Three stepper driver chips stand in a row along a circuit board in a router's control box and need cooling; each feeds a motor with 1.5 A a phase. Measure from the board's top face and the middle of the row. The chips stand upright at 32 mm pitch with their backs in one plane, and each has two M3 clearance holes 25 mm apart, 13 mm up, in a body 4.5 mm thick. The board has two M3 clearance holes 32 mm to each side of the middle, 3 mm behind the chips' backs. Behind that plane there are 24 mm to a power supply, 102 mm between two screw heads, and 40 mm of height. A 40 mm fan in the rear wall moves air through the box. 2,000 are wanted a year.

One common sink for all three chips keeps their backs in one plane and lets the row be screwed up before it is soldered. A finned profile of constant section suits extrusion in 6063-T6, sawn to 96 mm, which fits between the screw heads with 3 mm at each end.

The base is 6 mm thick and 34 mm high. Six fins, each 2 mm thick, stand out 14 mm, so the sink is 20 mm deep and stays 4 mm clear of the supply. Their flanks alone give 12 x 14 x 96 = 16,100 mm² of surface. They run horizontally, so they depend on the fan; the chips' temperature is still to be tested.

Six M3 threads go right through the base, 13 mm up. They come out in a gap between two fins, 10.8 to 14.6 mm up, so the drill runs free. The tap passes the upper fin by only 0.1 mm, less than the profile's tolerance, and may nick it; that does no harm if the tap goes no further through than the thread needs. Two more, 6 mm deep in the lower edge, fix the sink to the board and keep its weight off the chips' leads. It is black anodised.

The part in build123d (millimetres):

```python
"""Heat sink."""

from build123d import *

PITCH = {3: 0.5, 4: 0.7, 5: 0.8, 6: 1.0}
SINK_L = 96
SINK_H = 34
SINK_BASE = 6
SINK_FIN = 14
SINK_FINS = 6
SINK_SCREWS = (-32, 32)
CHIPS_X = (-32, 0, 32)
CHIP_HOLES = (-12.5, 12.5)
CHIP_HOLE_Z = 13
DOWN = (Align.CENTER, Align.CENTER, Align.MAX)
Y = Vector(0, 1, 0)
Z = Vector(0, 0, 1)


def facing(at, out, across=None):
    """A place whose z looks along out."""
    return Plane(origin=at, z_dir=out, x_dir=across).location


def bore(d, depth, lead_in=0.0):
    """A flat-bottomed hole, down from each current place."""
    Cylinder(d / 2, depth, align=DOWN, mode=Mode.SUBTRACT)
    if lead_in:
        Cone(d / 2, d / 2 + lead_in, lead_in, align=DOWN, mode=Mode.SUBTRACT)


def core_depth(m, depth):
    return depth + 2 * PITCH[m]


def tapped(m, depth):
    """A blind metric thread with its deeper core hole."""
    bore(m, depth)
    bore(m - PITCH[m], core_depth(m, depth))


def strip(x0, x1, y0, y1, mode=Mode.ADD):
    with Locations((x0, y0)):
        Rectangle(x1 - x0, y1 - y0, align=(Align.MIN, Align.MIN), mode=mode)


row = lambda middle, pitch, count: [middle + (k - (count - 1) / 2) * pitch for k in range(count)]
SINK_TAPS, SINK_TAP = [(x + dx, CHIP_HOLE_Z) for x in CHIPS_X for dx in CHIP_HOLES], 6


def sink_section():
    """The chips' face at x = 0; the fins point away from it."""
    with BuildSketch() as section:
        strip(-SINK_BASE, 0, 0, SINK_H)
        with Locations(*[(-SINK_BASE - SINK_FIN / 2 + 1, z) for z in row(SINK_H / 2 + 1.5, 5.8, SINK_FINS)]):
            SlotOverall(SINK_FIN + 2, 2)
    return section.sketch


with BuildPart() as sink:
    extrude(Plane.YZ * sink_section(), SINK_L / 2, both=True)
    with Locations(*[facing((x, 0, z), Y) for x, z in SINK_TAPS]):
        bore(3, SINK_BASE)
    with Locations(*[facing((x, -SINK_BASE / 2, 0), -Z) for x in SINK_SCREWS]):
        tapped(3, SINK_TAP)

result = sink.part
```
